The suspension of a tracked vehicle hangs between two parallel plates, 25 mm apart. This is the outer plate of each track. Datum: x to the rear from the hull's nose, z up from the ground.

- Columns at x = 122, 315 and 508. Each has M5 bolts at z = 100 (suspension arm) and z = 157 (mount to the hull).
- At z = 126 in each column, screws with 8.5 mm heads hold the inner plate and must go in from outside.
- An M4 bolt 49 mm behind each column, at z = 172, holds a shock absorber; the ride height must be adjustable. A shock pushes with up to 345 N, half of it on this plate.
- M5 bolts at x = 135 and 274, z = 193, hold the belt tensioner. Its tube fills the gap between the plates from x = 100 to 302, from z = 180.5 up.
- Behind the second and third columns a belt skid stands in the gap: its upright 20 to 36 mm behind the column, and its arm above z = 183 as far as 66 mm behind. A shock's upper eye is 10 mm across.
- Room: x 90 to 658, z up to 205. Wheels rise to z = 107 between the columns; within 25 mm of a column the plate may reach down to z = 80.
- Sand and grit. Two a year.

The plate has to hold many bolt axes in line with a second plate while carrying little load. Half a shock's 345 N on a 4 mm bolt in 6 mm plate is 173 / (4 × 6) = 7 MPa. So 6 mm 6061-T6 is ample, and most of the middle can go.

Laser cutting makes the windows at no extra set-up. They are triangles and four-sided openings, which leave diagonal struts between chords 8 mm high along the top and bottom edges. Behind the third column the lower chord thins to 4 mm, which will do: the 26 mm of plate above the window there takes the shock's 173 N × 49 mm at 13 MPa. The bolt holes are drilled in a jig afterwards, so that they line up across the 25 mm gap.

At each column a rounded lobe reaches down to z = 87 and leaves 13 mm of metal under the pivot bolt's axis. Between the lobes the edge stays at z = 120, clear of the rising wheels. The holes at z = 126 are 9 mm, so the 8.5 mm screw heads pass through to the inner plate. Each shock has a field of twelve 4.2 mm holes, 12 mm apart along and 7 mm in height, to set the ride height. Only four of them serve at every column: 49 and 61 mm behind it, at z = 165 and 172. In the top row, at z = 179, the shock's eye would reach z = 184, into the tensioner's tube or the skid's arm, and at 25 and 37 mm it meets the skid's upright. From the bolt's place at 49 mm and z = 172 the other three raise the hull; none lowers it.

The part in build123d (millimetres):

```python
"""Outer lattice, drawn lying flat: x runs to the rear from the hull's nose, y is the height above the ground (the brief's z), and z runs through the plate's thickness."""

import math
from build123d import *

PROFILE = 20
THIN = 2
PLATE = 6
BELLY_Z = 114
BEAM_Z = BELLY_Z + THIN + PROFILE / 2
BAY, COLUMN_X = 193, 122
COLUMNS_X = [COLUMN_X + k * BAY for k in range(3)]
PIVOT_Z, MOUNT_Z, LATTICE_LOW, LATTICE_TOP = 100, 157, 120, 186
EARS_X, EAR_Z = (135, 209, 274), 193
SHOCK_HOLES, SHOCK_HOLE_PITCH = (43, 72), (12, 7)
CLEAR = {3: 3.4, 4: 4.5, 5: 5.5, 6: 6.6}
CUT = Mode.SUBTRACT


def face_of(edges):
    face = Face(Wire(edges))
    return face if face.normal_at().Z > 0 else -face


def outline(*corners):
    """A polygon through corners (x, y), or (x, y, radius) where it is rounded."""
    points, bends = [Vector(c[:2]) for c in corners], []
    for k, corner in enumerate(corners):
        here, radius = points[k], corner[2] if len(corner) > 2 else 0
        back, on = (points[k - 1] - here).normalized(), (points[(k + 1) % len(points)] - here).normalized()
        half = math.radians(back.get_angle(on)) / 2
        leg = radius / math.tan(half)
        bends.append((here + back * leg, here + (back + on).normalized() * radius * (1 / math.sin(half) - 1), here + on * leg) if radius else (here,))
    edges = []
    for bend, following in zip(bends, bends[1:] + bends[:1]):
        if len(bend) > 1:
            edges.append(Edge.make_three_point_arc(*bend))
        if (following[0] - bend[-1]).length > 1e-6:
            edges.append(Edge.make_line(bend[-1], following[0]))
    return face_of(edges)


def bosses(points, d, z0, z1, plane=Plane.XY, mode=Mode.ADD):
    """Feature: round bosses from z0 to z1 at points of the plane."""
    add([plane * Pos(x, y, z0) * Solid.make_cylinder(d / 2, z1 - z0) for x, y in points], mode=mode)


def holes(points, d, z0=-900, z1=900, plane=Plane.XY):
    """Feature: holes, through unless limits are given."""
    bosses(points, d, z0, z1, plane, CUT)


beam_hole = 9

lobes = [corner for x in COLUMNS_X for corner in ((x - 18, LATTICE_LOW, 6), (x - 10, PIVOT_Z - 13, 11), (x + 13, PIVOT_Z - 13, 11), (x + 19, LATTICE_LOW, 10))]
ears = [corner for x in EARS_X[::-1] for corner in ((x + 11, LATTICE_TOP, 4), (x + 7, EAR_Z + 9, 7), (x - 7, EAR_Z + 9, 7), (x - 11, LATTICE_TOP, 4))]
bay_windows = [[(14, 129), (34, 159), (60, 159), (82, 151)], [(68, 178), (68, 166), (97, 157), (160, 178)], [(111, 151), (175, 132), (175, 173)], [(34, 128), (158, 128), (96, 146)]]
tail_windows = [[(16, 130), (32, 130), (51, 160), (16, 160)], [(44, 132), (137, 169), (68, 169)]]
with BuildPart() as plate:
    with BuildSketch():
        add(outline((COLUMN_X - 18, LATTICE_LOW - 5, 20), *lobes[1:], (649, 159, 8), (649, LATTICE_TOP - 4, 10), (574, LATTICE_TOP - 4), (570, LATTICE_TOP), *ears, (COLUMN_X - 18, LATTICE_TOP, 10)))
        for x, windows in zip(COLUMNS_X, (bay_windows, bay_windows, tail_windows)):
            for window in windows:
                add(outline(*[(x + u, z, 1) for u, z in window]), mode=CUT)
            with Locations((x, 172), (x, 141)):
                SlotOverall(20, 9, mode=CUT)
            with Locations((x + 2, 112)):
                SlotOverall(16, 8, mode=CUT)
    extrude(amount=PLATE)
    holes([(x, z) for x in COLUMNS_X for z in (PIVOT_Z, MOUNT_Z)] + [(x, EAR_Z) for x in EARS_X], CLEAR[5])
    holes([(x, BEAM_Z) for x in COLUMNS_X], beam_hole)
    holes([(612, 175), (641, 175)], 4.2)
    with Locations(*[(x + SHOCK_HOLES[0], PIVOT_Z + SHOCK_HOLES[1], PLATE) for x in COLUMNS_X]), GridLocations(*SHOCK_HOLE_PITCH, 4, 3):
        Hole(4.2 / 2)  # ride height settings

result = plate.part
```
